- Keeps a worm wheel's hub off a sealed 6005 bearing and passes axial force between them.
- Datum is the hub's end face, z = 0; the bearing's inner ring face lies at z = 2.
- Hub: 30 mm bore, 44 mm outside, with an 8 mm wide keyway.
- Shaft: 24.99 mm here. Its 30 mm portion ends at z = -0.5, inside the hub.
- Bearing: may be touched only within 29.5 mm diameter; beyond that is its rubber seal, which stands still.
- Force: up to 5.7 kN. Three M3 screws at the shaft's end clamp inner ring, spacer and hub together, at 1 N m each with 3 × 1/(0.2 × 0.003) = 5000 N; the worm adds up to 0.7 kN. Hub, shaft and inner ring turn together at 3 rpm at most, in grease.
- Quantity: 100 a year.

Two neighbours pull against each other. The bearing allows contact only inside 29.5 mm, but a plain ring of that size would slip into the hub's 30 mm bore. The spacer is therefore stepped: 36 mm across for the first 1.5 mm, to rest on the hub, then 29.5 mm for the last 0.5 mm, to meet the inner ring. The step also leaves 0.5 mm of air in front of the seal.

The force crosses from the wide face to the narrow one through a rim 1.5 mm thick: 5700/(π × 30 × 1.5) = 40 MPa in shear. As the two faces don't overlap, the force also dishes the disc slightly, until the edges at 30 and 29.5 mm carry most of it, with a lever of about 0.5 mm between their narrow bands of contact. The bending stress is then about 5700 × 0.5/(2π)/(5.45 × 1.5²/6) = 220 MPa; C45 yields at about 340 MPa, and holds. The dishing takes less than 0.1 mm of the air in front of the seal. A 25.1 mm bore slides over the shaft. It is turned and bored from tube, parted off and faced to length.

CAD program (build123d, mm):

```python
"""Bearing spacer."""

import math
from functools import cache
from build123d import *

bearing_spacer_d, bearing_spacer_bore, bearing_spacer_t, cap_abutment_d = 36, 25.1, 2, 29.5  # the abutment of a sealed 6005


def closed(arcs):
    """A face from (start, middle, end) arcs, joined by straight lines; a sharp corner has no middle."""
    edges = []
    for (a, m, b), following in zip(arcs, arcs[1:] + arcs[:1]):
        if m is not None:
            edges.append(Edge.make_three_point_arc(a, m, b))
        if (following[0] - b).length > 1e-6:
            edges.append(Edge.make_line(b, following[0]))
    face = Face(Wire(edges))
    return face if face.normal_at().Z > 0 else -face


def outline(points, plane=Plane.XY):
    """A polygon; a corner given as (x, y, r) is rounded."""
    spots, arcs = [Vector(p[0], p[1]) for p in points], []
    for k, p in enumerate(points):
        here = spots[k]
        if len(p) < 3:
            arcs.append((here, None, here))
            continue
        u, v = (spots[k - 1] - here).normalized(), (spots[(k + 1) % len(spots)] - here).normalized()
        half = math.acos(u.dot(v)) / 2
        back = p[2] / math.tan(half)
        arcs.append((here + u * back, here + (u + v).normalized() * (p[2] / math.sin(half) - p[2]), here + v * back))
    return plane * closed(arcs)


def stepped(steps, start=0.0, bore=0.0, edge=0.5):
    """The half section of a turned piece from (diameter, to z) steps, with a chamfer at each end and on each shoulder."""
    points, z = [], start
    for k, (d, to) in enumerate(steps):
        before, after = steps[k - 1][0] if k else 0, steps[k + 1][0] if k + 1 < len(steps) else 0
        points += [(d / 2 - edge, z), (d / 2, z + edge)] if edge and d - before > 3 * edge else [(d / 2, z)]
        points += [(d / 2, to - edge), (d / 2 - edge, to)] if edge and d - after > 3 * edge else [(d / 2, to)]
        z = to
    return outline([(bore / 2, start), *points, (bore / 2, z)], Plane.XZ)


@cache
def make_bearing_spacer():
    """Lies between the worm wheel's hub and the cap bearing; its step bears on the inner ring and clears the seal."""
    with BuildPart() as part:
        revolve(stepped([(bearing_spacer_d, bearing_spacer_t - 0.5), (cap_abutment_d, bearing_spacer_t)], bore=bearing_spacer_bore, edge=0), Axis.Z)
    return part.part


result = make_bearing_spacer()
```
